Please design the housing of a variable axial piston pump; 1,200 a year. x runs back from the mounting face, heights from the shaft axis.

- Bell housing: ISO 3019-2 160 B4, pilot 9 mm long, four 20 mm holes on 200; a spanner must reach the bolts.
- Roller bearing 110 x 22 from x = 11; seal carrier 120 in front of it.
- Two cradle shells, 80 x 26, on a face at x = 52, centred 49 above and below. They push 79 kN forward, 21 sideways.
- Port block: spigot 194, joint at x = 262, four M16 at ±85 across, ±74 high. It pulls back with 79 kN.
- Two cylinder sleeves 72 across the pump, x = 204, 130 up, joints at ±106.
- Regulator on the rear joint: window 45, 142 up. Oil at 350 bar runs from port block to regulator and near sleeve, from regulator to far sleeve.
- Moving parts inside: 155 across, with an arm to 106 up. The cradle swings 15° about an upright axis at x = 125; tilted, it reaches 74.6 mm from the shaft axis at x = 79 and 83 mm at x = 116.

Hot mineral oil, 4 bar in the case.

One piece has to tie the cradle's forward push to the port block's backward pull, and enclose a wide room with an arm above it. A cored sand casting in ductile iron gives that shape, and iron damps noise.

- The room has a radius of 94 mm, which leaves 11 mm beside the tilted cradle. Near the floor a bore of 150 mm all the way would be too tight: at x = 79 its radius is 75 mm and the cradle would pass at 0.4 mm, less than the scatter of the castings. So the bore is opened to 160 mm from the rear as far as x = 72. That gives about 3 mm and leaves at least 7 mm of wall at the scoops. The side walls are 9 mm. A ring of that thickness carries 79 kN at about 14 MPa.
- Behind the shells the floor is at least 14 mm thick, dowel holes aside. Two 12 mm dowels per shell take the sideways push.
- Scoops behind the flange corners and 32 mm spot faces make room for bolts and spanner.
- A crosswise block on top holds the sleeves in one through bore of 72 mm. Straight drillings of 4 to 8 mm carry the pressure oil inside it, so there are no outside pipes.
- Outer faces have 1.2° of draft. The flat floors of the scoops would lie square to the parting and drag in the sand, so each scoop is tilted by the same 1.2°. Joints and bores have stock and are machined after stress relief.

CAD program (CadQuery, mm):

```python
"""Housing."""

import cadquery as cq
from math import cos, radians, sin, tan

DRAFT, STOCK = 1.2, 5.5  # castings: degrees, and machining stock at the parting
SLOPE = tan(radians(DRAFT))
X, Y, Z = cq.Vector(1, 0, 0), cq.Vector(0, 1, 0), cq.Vector(0, 0, 1)
SIDES = (-1, 1)
EDGE = 0.5
RAMP_H, RAMP_L = 1, 3  # lead-in for an O-ring, ISO 3601-2
RING_SEAT = (10, 1.5)  # O-ring 6 x 2 where a gallery crosses a joint
FLANGE_W, FLANGE_T, FLANGE_R = 196, 24, 16
PILOT_D, PILOT_H, BOLT_CIRCLE, BOLT_HOLE, SPOT_FACE_D = 160, 9, 200, 20, 32
HOUSING_L, BODY_W, BODY_BOTTOM, BODY_R, SHOULDER_Z, BLEND_R = 262, 206, -110, 28, 80, 5
SCOOP_Y, SCOOP_Z, SCOOP_R, SCOOP_BEND, SCOOP_ANGLE = 48, 48, 36, 64, 36
PAD_Y, PAD_H, PAD_NOSE_R = 107, 90, 24
RIDGE_W, RIDGE_TOP, RIDGE_FRONT = 82, 134, 56
FLUSH_X, FILL_X, SUMP_X, DRAIN_Y, VENT_Y = 37, 206, 60, -62, 10
ROOM_R, ROOM_FRONT, FLOOR_D, FLOOR_X, THROAT_D, LIP_X = 94, 73, 150, 52, 72, 244
SWING_D, SWING_X = 160, 72  # clears the tilted cradle's cast edge by 3 mm
SPIGOT_D = 194
CASE_BOLTS = [(y * 85, z * 74) for y in SIDES for z in SIDES]
FRONT_BEARING_D, FRONT_BEARING_W, FRONT_BEARING_X = 110, 22, 11  # NUP 212
CARRIER_CLIP_D, CARRIER_CLIP_W, CARRIER_CLIP_X = 124, 4, -5  # DIN 472 120 x 4
CARRIER_D = 120
CLIP_PLAY = 0.15
PIVOT_X = 125
JOURNAL_Z = 36
SHELL_W = 26
SHELL_SCREW_Y = 30
SHELL_PIN_Y = 15
SHELL_PIN_D = 12
SHELL_PIN_L = 16
SERVO_X, SERVO_Z, SERVO_Y = 204, 130, 106
CONTROL_FRONT, CONTROL_BOTTOM, CONTROL_TOP = 150, 77, 185
COVER_W = 100
COVER_R = 13
COVER_PITCH = 74
COVER_SCREWS = [(a * COVER_PITCH / 2, b * COVER_PITCH / 2) for a in SIDES for b in SIDES]
SLEEVE_D = 72
GALLERY_X, GALLERY_Y, GALLERY_D, FEED_Z, CONTROL_Z = 250, 60, 5, 92, 140
SPOOL_Z = 150
P_Y = -35
POWER_PORT = 4
WINDOW_Z = 142
WINDOW_D = 45
DIAL_L = 46
DIAL_Z = 132
DIAL_SCREWS = [(a * 16, b * 25) for a in SIDES for b in SIDES]
SPINDLE_D = 12
SPINDLE_COLLAR = (16, 3)
STUB_D = 8
DRILL_POINT = tan(radians(20)) / 2
COARSE = {4: 0.7, 5: 0.8, 6: 1, 8: 1.25, 12: 1.75, 14: 2, 16: 2}


class Drilling:
    def __init__(self, at, along, d, depth, pitch=0, thread=0, seat=None, flat=False, sink=0):
        self.at, self.along, self.d, self.depth = at, along, d, depth
        self.pitch, self.thread, self.seat, self.flat, self.sink = pitch, thread, seat, flat, sink


def tapped(at, along, d, thread, pitch=None, seat=None, sink=0):
    pitch = pitch or COARSE[d]
    return Drilling(at, along, d, thread + 3 * pitch, pitch, thread, seat, sink=sink)


def plugged(at, along, d, depth):
    """A gallery whose mouth takes a DIN 906 M8 x 1 plug."""
    return [tapped(at, along, 8, 9, 1), Drilling(at, along, d, depth)]


def drill(body, holes):
    """Cuts the holes into the body."""
    cutters = []
    for h in holes:
        at, core = cq.Vector(h.at), h.d - h.pitch
        for d, depth in ((core, h.depth), (h.d, h.thread), h.seat or (0, 0)):
            if depth:
                cutters.append(cq.Solid.makeCylinder(d / 2, depth, at, h.along))
        if not h.flat and core < 25:
            cutters.append(cq.Solid.makeCone(core / 2, 0, core * DRILL_POINT, at + h.along * h.depth, h.along))
        if h.sink:
            cutters.append(cq.Solid.makeCone(h.sink / 2, 0, h.sink / 2, at, h.along))
    return cq.Workplane(obj=body.val().cut(*cutters).clean())


def rounded(corners):
    """A polygon of (u, v, corner radius)."""
    points = [(u, v) for u, v, _ in corners]
    sketch = cq.Sketch().polygon(points + points[:1])
    for u, v, r in corners:
        if r:
            sketch = sketch.reset().vertices(cq.selectors.NearestToPointSelector((u, v, 0))).fillet(r)
    return sketch.reset()


def both_sides(half):
    return half + [(-u, *rest) for u, *rest in reversed(half) if u]


def band(bore, d, start, end):
    """Half section of a ring or a groove."""
    return [(bore / 2, start), (d / 2, start), (d / 2, end), (bore / 2, end)]


def to_axis(profile):
    """Half section from a turned profile to its axis."""
    return [(0, profile[0][1])] + profile + [(0, profile[-1][1])]


def turned(section, plane="YX", origin=(0, 0, 0)):
    """A half section of (radius, position) turned about its axis."""
    return cq.Workplane(plane, origin=origin).polyline(section).close().revolve(360, (0, 0, 0), (0, 1, 0))


def stepped(start, *steps):
    """Profile of a bore from its steps (diameter, end), with a lead-in at both mouths."""
    starts = [start] + [end for _, end in steps]
    (r0, z0), *middle, (r1, z1) = [(d / 2, z) for begin, (d, end) in zip(starts, steps) for z in (begin, end)]
    return [(r0 + RAMP_H, z0), (r0, z0 + RAMP_L), *middle, (r1, z1 - RAMP_L), (r1 + RAMP_H, z1)]


def polar(r, angle):
    return r * cos(radians(angle)), r * sin(radians(angle))


CARRIER_X = CARRIER_CLIP_X + CARRIER_CLIP_W
BEARING_BACK, ABUTMENT_D = FRONT_BEARING_X + FRONT_BEARING_W, FRONT_BEARING_D - 10
HOUSING_BORE = stepped(-PILOT_H, (CARRIER_D, FRONT_BEARING_X), (FRONT_BEARING_D, BEARING_BACK), (ABUTMENT_D, FLUSH_X + 1),
                       (THROAT_D, FLOOR_X), (FLOOR_D, SWING_X), (SWING_D, LIP_X - 2), (SPIGOT_D, HOUSING_L))
FLANGE_FACE = band(PILOT_D, 1.5 * FLANGE_W, -2 * PILOT_H, 0) + [(PILOT_D / 2, 1 - PILOT_H), (PILOT_D / 2 - 2, -1 - PILOT_H)]
SERVO_BORE = stepped(-SERVO_Y, (SLEEVE_D, SERVO_Y))
WINDOW = Drilling((HOUSING_L, 0, WINDOW_Z), -X, WINDOW_D, HOUSING_L - SERVO_X - 20)
FLANGE_BOLTS = [polar(BOLT_CIRCLE / 2, a) for a in range(45, 360, 90)]
SPOT_FACES = [Drilling((FLANGE_T - 1.5, y, z), X, SPOT_FACE_D, 6, flat=True) for y, z in FLANGE_BOLTS]
DIAL_PAD_L = 50
DIAL_PAD_X = PIVOT_X + DIAL_L / 2 + EDGE - DIAL_PAD_L / 2
CLIP_GROOVE = band(CARRIER_D - 2, CARRIER_CLIP_D, CARRIER_CLIP_X - CLIP_PLAY, CARRIER_X)[:3]
CLIP_GROOVE += [(CARRIER_D / 2 + RAMP_H, CARRIER_X), (CARRIER_D / 2 - RAMP_H, CARRIER_X + 2 * RAMP_L)]  # leads the O-ring back into the bore
VALVE_SCREWS = [(y * 46, z) for y in SIDES for z in (128, 165)]
SMALL_PORT = dict(d=14, thread=16, pitch=1.5, seat=(23, 2))  # DIN 3852 M14 x 1.5
LARGE_PORT = dict(d=33, thread=26, pitch=2, seat=(47, 3))  # DIN 3852 M33 x 2
FLUSH_PORT = tapped((FLUSH_X, -PAD_Y, 0), Y, **SMALL_PORT)
FILL_PORT = tapped((FILL_X, -PAD_Y, 0), Y, **LARGE_PORT)
DRAIN_PORT = tapped((SERVO_X, DRAIN_Y, CONTROL_TOP), -Z, 33, 19, 2)
SUMP_PORT = Drilling((SUMP_X, 0, BODY_BOTTOM), Z, 33, 42, 2, 22, (47, 2))
VENT_PORT = tapped((SERVO_X, VENT_Y, CONTROL_TOP), -Z, 22, 18, 1.5)
GAUGE_PORTS = [tapped((GALLERY_X, s * GALLERY_Y, CONTROL_TOP), -Z, 14, 15, 1.5) for s in SIDES]
SHELL_Z = JOURNAL_Z + SHELL_W / 2
SHELL_SCREWS = [tapped((FLOOR_X, y * SHELL_SCREW_Y, z * SHELL_Z), -X, 6, 11) for y in SIDES for z in SIDES]
SHELL_PINS = [Drilling((FLOOR_X, y * SHELL_PIN_Y, z * SHELL_Z), -X, SHELL_PIN_D, SHELL_PIN_L / 2 + EDGE, flat=True)
              for y in SIDES for z in SIDES]  # take the cradle's side force
HOUSING_HOLES = [
    *SHELL_SCREWS, *SHELL_PINS, FLUSH_PORT, FILL_PORT, DRAIN_PORT, SUMP_PORT, VENT_PORT, *GAUGE_PORTS,
    *[Drilling((0, y, z), X, BOLT_HOLE, FLANGE_T + 3, sink=BOLT_HOLE + 1.5) for y, z in FLANGE_BOLTS],
    *[tapped((HOUSING_L, y, z), -X, 16, 28) for y, z in CASE_BOLTS],
    *[Drilling((HOUSING_L, y, z), -X, 8, 16, COARSE[8], 14) for y, z in VALVE_SCREWS],
    *[tapped((SERVO_X + a, s * SERVO_Y, SERVO_Z + b), Y * -s, 12, 24) for s in SIDES for a, b in COVER_SCREWS],
    *[tapped((PIVOT_X + a, b, DIAL_Z), -Z, 4, 8) for a, b in DIAL_SCREWS],
    Drilling((PIVOT_X, 0, DIAL_Z), -Z, STUB_D, 5, seat=(SPINDLE_COLLAR[0] + 1, SPINDLE_COLLAR[1] + 0.1)),
    Drilling((PIVOT_X, 0, DIAL_Z - SPINDLE_COLLAR[1] - 0.1), -Z, SPINDLE_D, 17, sink=SPINDLE_D + 1.5),
    Drilling(FLUSH_PORT.at, Y, GALLERY_D, PAD_Y - THROAT_D / 2 - 10),
    Drilling((FLUSH_X - 2, THROAT_D / 2 + 6, 0), cq.Vector(*polar(1, 20), 0), 8, 22),  # returns the bearing's oil to the case
    # Delivery pressure: from the port block up to the near cover and the regulators
    Drilling((HOUSING_L, -GALLERY_Y, FEED_Z), -X, GALLERY_D, HOUSING_L - GALLERY_X + 2, seat=RING_SEAT),
    Drilling(GAUGE_PORTS[0].at, -Z, 8, CONTROL_TOP - FEED_Z + 1),
    *plugged((GALLERY_X, -SERVO_Y, SPOOL_Z), Y, 7, SERVO_Y + P_Y + 4),
    Drilling((HOUSING_L, P_Y, SPOOL_Z), -X, GALLERY_D, HOUSING_L - GALLERY_X, seat=RING_SEAT),
    # Control pressure: from the regulators down to the far cover
    Drilling((HOUSING_L, GALLERY_Y, CONTROL_Z), -X, POWER_PORT, HOUSING_L - GALLERY_X, seat=RING_SEAT),
    Drilling(GAUGE_PORTS[1].at, -Z, GALLERY_D, CONTROL_TOP - SERVO_Z + 3),
    *[Drilling((GALLERY_X, s * SERVO_Y, SERVO_Z), Y * -s, POWER_PORT, SERVO_Y - GALLERY_Y, seat=RING_SEAT) for s in SIDES],
]


def crowned(w, h, r):
    """A rounded rectangle whose top and bottom have draft from the parting at u = 0."""
    crown = h / 2 + SLOPE * w / 4
    return both_sides([(0, -crown, 0), (w / 2, crown - h, r), (w / 2, h - crown, r), (0, crown, 0)])


def is_crease(edge, faces):
    """Whether the two faces at an edge meet at an angle."""
    middle = edge.positionAt(0.5)
    normals = [f.normalAt(middle) for f in faces if any(edge.isSame(e) for e in f.Edges())]
    return normals[0].dot(normals[-1]) < 0.99


def drafted(side):
    """A side view drawn out both ways from the parting at y = 0."""
    half = cq.Workplane("XZ").placeSketch(rounded(side)).extrude(SERVO_Y + 14, taper=DRAFT)
    return half.mirror("XZ", union=True)


def slab(front, rear, bottom, top):
    return drafted([(front, bottom, 0), (rear, bottom, 0), (rear, top, 0), (front, top, 0)])


def housing_casting():
    half, front, rear = BODY_W / 2, FLANGE_T - 4, HOUSING_L + 2 * STOCK
    # Scoops: room for the flange bolts and their spanner
    run_x, run_y = polar(160, SCOOP_ANGLE)
    plan = [(-SCOOP_R, SCOOP_Y, 0), (SCOOP_BEND, SCOOP_Y, SCOOP_R + 10), (SCOOP_BEND + run_x, SCOOP_Y + run_y, 0),
            (SCOOP_BEND + run_x - run_y, SCOOP_Y + run_y + run_x, 0), (-SCOOP_R, SCOOP_Y + run_y + run_x, 0)]
    scoops = (
        cq.Workplane("XY", origin=(0, 0, SCOOP_Z))
        .placeSketch(rounded(plan))
        .extrude(RIDGE_TOP)
        .faces("<Z")
        .edges()
        .filter(lambda e: e.Center().y < SCOOP_Y + run_y)
        .fillet(SCOOP_R)
        .rotate((0, SCOOP_Y, SCOOP_Z), (1, SCOOP_Y, SCOOP_Z), -DRAFT)  # gives the floors their draft
        .mirror("XY", union=True)
    )

    # One half of the body, from the parting outwards, with a ridge over the cradle arm
    half_space = cq.Workplane("XY").box(rear, SERVO_Y + STOCK - 2, 1000, centered=(False, False, True))
    section = both_sides([(0, BODY_BOTTOM, 0), (half, BODY_BOTTOM + SLOPE * half, BODY_R), (half, SHOULDER_Z, BODY_R),
                          (RIDGE_W / 2, RIDGE_TOP - SLOPE * RIDGE_W / 2, 2 * BLEND_R), (0, RIDGE_TOP, 0)])
    side = [(front, 4 - FLANGE_W / 2, 0), (front + 16, BODY_BOTTOM - 4, 0), (rear + 9, BODY_BOTTOM - 4, 0), (rear + 9, RIDGE_TOP + 4, 0),
            (RIDGE_FRONT + 4, RIDGE_TOP + 4, 0), (front, FLANGE_W / 2 - 4, 0)]
    casting = (
        cq.Workplane("YZ")
        .placeSketch(rounded(section))
        .extrude(rear)
        .intersect(drafted(side))
        .intersect(half_space)
        .cut(scoops)
    )
    faces = casting.faces().vals()
    casting = (
        casting.edges()
        .filter(lambda e: FLANGE_T <= e.positionAt(0.5).x <= rear - 1 and e.positionAt(0.5).y > 1)
        .filter(lambda e: is_crease(e, faces))
        .fillet(BLEND_R)
    )

    # Control housing
    top = CONTROL_TOP + 2 * STOCK
    control = drafted([(CONTROL_FRONT, CONTROL_BOTTOM, COVER_R + 3), (rear + 9, CONTROL_BOTTOM, 0), (rear + 9, top, 0), (CONTROL_FRONT, top, 0)])
    joint = cq.selectors.BoxSelector(
        (CONTROL_FRONT - 1, -1, CONTROL_BOTTOM + 1), (rear + 1, half + 1, RIDGE_TOP + 1), boundingbox=True
    )
    casting = casting.union(control.intersect(half_space)).edges(joint).fillet(BLEND_R)
    casting = casting.mirror("XZ", union=True)

    # Side pads
    pad = (
        cq.Workplane("XZ")
        .moveTo(front + rear / 2, 0)
        .rect(rear, PAD_H + 4)
        .extrude(PAD_Y, taper=DRAFT)
        .faces("<Y")
        .edges()
        .fillet(2)
    )
    nose = (
        cq.Workplane("XZ")
        .moveTo(FLUSH_X, 0)
        .circle(PAD_NOSE_R + 2)
        .extrude(PAD_Y, taper=DRAFT)
        .faces("<Y")
        .edges()
        .fillet(2)
    )
    pads = pad.union(nose).mirror("XZ", union=True)

    # Flange and pilot
    flange = (
        cq.Workplane("YZ", origin=(-2 * FLANGE_T, 0, 0))
        .placeSketch(rounded(crowned(FLANGE_W, FLANGE_W, FLANGE_R)))
        .extrude(4 * FLANGE_T)
        .intersect(slab(-STOCK, FLANGE_T + 2, -FLANGE_W, FLANGE_W))
    )
    pilot = cq.Workplane("YZ").circle(PILOT_D / 2 + STOCK - 2).extrude(-2 * PILOT_H)
    return (
        casting.union(pads)
        .union(flange)
        .union(pilot)
        .intersect(slab(-PILOT_H - STOCK, HOUSING_L + STOCK, -FLANGE_W, CONTROL_TOP + STOCK))
    )


def housing_room():
    """The cored room round the rotary group, the cradle arm and the stroking piston"""
    piston_room = (
        cq.Workplane("XY")
        .box(50, 2 * (SERVO_Y - 28), 42)
        .edges("|Y")
        .fillet(7)
        .faces("<Y or >Y")
        .edges()
        .fillet(3)
        .translate((SERVO_X, 0, SERVO_Z + 20))
    )
    arm_room = (
        cq.Workplane("YZ", origin=(ROOM_FRONT, 0, 0))
        .placeSketch(rounded(both_sides([(44, 50, 0), (44, 100, 10), (28, 115, 10)])))
        .extrude(LIP_X - ROOM_FRONT)
        .faces("<X or >X")
        .edges()
        .fillet(3)
    )
    profile = [(FLOOR_X + 3, 0, 0), (HOUSING_L, 0, 0), (HOUSING_L, ROOM_R, 0), (ROOM_FRONT + 33, ROOM_R, 20),
               (ROOM_FRONT + 2, FLOOR_D / 2 - 3, 0), (FLOOR_X + 3, FLOOR_D / 2 - 3, 3)]
    rotary_room = cq.Workplane("XY").placeSketch(rounded(profile)).revolve(360, (0, 0, 0), (1, 0, 0))
    # a boss for the port's 18 mm of thread
    boss_r = FILL_PORT.seat[0] / 2
    boss = cq.Solid.makeCone(
        boss_r, boss_r + 10 * tan(radians(40)), 10, cq.Vector(FILL_PORT.at) + Y * (FILL_PORT.thread - 5), -Y
    )
    return rotary_room.union(arm_room).union(piston_room).cut(cq.Workplane(obj=boss))


housing = housing_casting().cut(housing_room())
housing = housing.intersect(
    cq.Workplane("XY")
    .box(PILOT_H + HOUSING_L, 1000, 1000, centered=(False, True, False))
    .translate((-PILOT_H, 0, CONTROL_TOP - 1000))
)
for section in (FLANGE_FACE, CLIP_GROOVE, to_axis(HOUSING_BORE)):
    housing = housing.cut(turned(section))
for s in SIDES:
    housing = housing.cut(
        cq.Workplane("XY").box(1.3 * COVER_W, 2 * STOCK, 1.3 * COVER_W).translate((SERVO_X, s * (SERVO_Y + STOCK), SERVO_Z))
    )
housing = housing.cut(
    cq.Workplane("XY").box(DIAL_PAD_L, 2 * RIDGE_W, 2 * BLEND_R).translate((DIAL_PAD_X, 0, DIAL_Z + BLEND_R))
)
housing = housing.cut(turned(to_axis(SERVO_BORE), "XY", (SERVO_X, 0, SERVO_Z)))
housing = drill(housing, [WINDOW, *SPOT_FACES])
housing = drill(housing, HOUSING_HOLES)

result = housing
```
